- Guides one of four vertical posts that keep a lifting pallet deck from moving sideways.
- The post is hardened and ground, 29.9 mm in diameter, and slides 100 mm.
- Datum: the post's axis, on top of the seat plate (z = 0). The plate is 24 thick and has a 48 mm hole for the post.
- With the deck down, the post's lower end is at z = -98 and the deck's underside at z = 92. Both rise by 100.
- Worst load: 500 N sideways at the deck's underside, with the deck up, when the vehicle brakes.
- Room on the plate: 40 mm from the axis to its edge, and 41 mm to a jack's foot.
- Warehouse dust, a few lifts an hour, 240 pieces a year.

At full lift the post's end has risen to z = 2, so only the bush above the plate still guides it. That decides the shape: a tall sleeve, 70 mm above the plate, which leaves 22 mm under the lowered deck and still holds 68 mm of post.

The 500 N acts 156 mm above the middle of that length, a moment of 78 N m. The pressure rises toward the ends of the bore to about 3.6 MPa, light for phosphor bronze on a hardened post. The bush is turned in one piece.

The flange is 78 mm across and 10 thick, just inside the 40 mm available. Three M6 screws on a 62 mm circle hold it. The 44 mm body continues 10 mm into the plate's hole with 2 mm clear all round, so that hole needs no fit. The 6.6 mm screw holes let the bush settle on its post before tightening.

CAD program (FreeCAD, mm):

```python
"""Lift bush."""

import math

import FreeCAD as App
import Part
from FreeCAD import Vector

LIFT_POST_D = 30
LIFT_BUSH_D, LIFT_BUSH_H, LIFT_BUSH_FLANGE, LIFT_BUSH_T, LIFT_BUSH_PCD = 44, 70, 78, 10, 62
FREE = {3: 3.4, 4: 4.5, 5: 5.5, 6: 6.6, 8: 9, 10: 11, 12: 13.5}


def polar(r, angle):
    return r * math.cos(math.radians(angle)), r * math.sin(math.radians(angle))


def circle(d, count, start=0):
    return [polar(d / 2, start + 360 * k / count) for k in range(count)]


def steps(*rows):
    """Stepped solid about z, from rows of (diameter, from, to)."""
    cylinders = [Part.makeCylinder(d / 2, high - low, Vector(0, 0, low)) for d, low, high in rows]
    return cylinders[0].multiFuse(cylinders[1:]).removeSplitter()


def rims(part, *places):
    """The round edges about z at places of (diameter, z)."""
    found = [e for e in part.Edges if isinstance(e.Curve, Part.Circle) and math.hypot(e.Curve.Center.x, e.Curve.Center.y) < 1e-6]
    return [e for e in found if any(abs(2 * e.Curve.Radius - d) < 1e-4 and abs(e.Curve.Center.z - z) < 1e-4 for d, z in places)]


BUSH_SCREWS = circle(LIFT_BUSH_PCD, 3, -90)

bush = steps((LIFT_BUSH_D, -10, LIFT_BUSH_H), (LIFT_BUSH_FLANGE, 0, LIFT_BUSH_T))
bush = bush.cut(Part.makeCylinder(LIFT_POST_D / 2, LIFT_BUSH_H + 12, Vector(0, 0, -11)))
bush = bush.makeChamfer(1, rims(bush, (LIFT_BUSH_D, -10), (LIFT_BUSH_D, LIFT_BUSH_H), (LIFT_POST_D, LIFT_BUSH_H)))
for x, y in BUSH_SCREWS:
    bush = bush.cut(Part.makeCylinder(FREE[6] / 2, LIFT_BUSH_T + 2, Vector(x, y, -1)))

result = bush
Part.show(result)
```
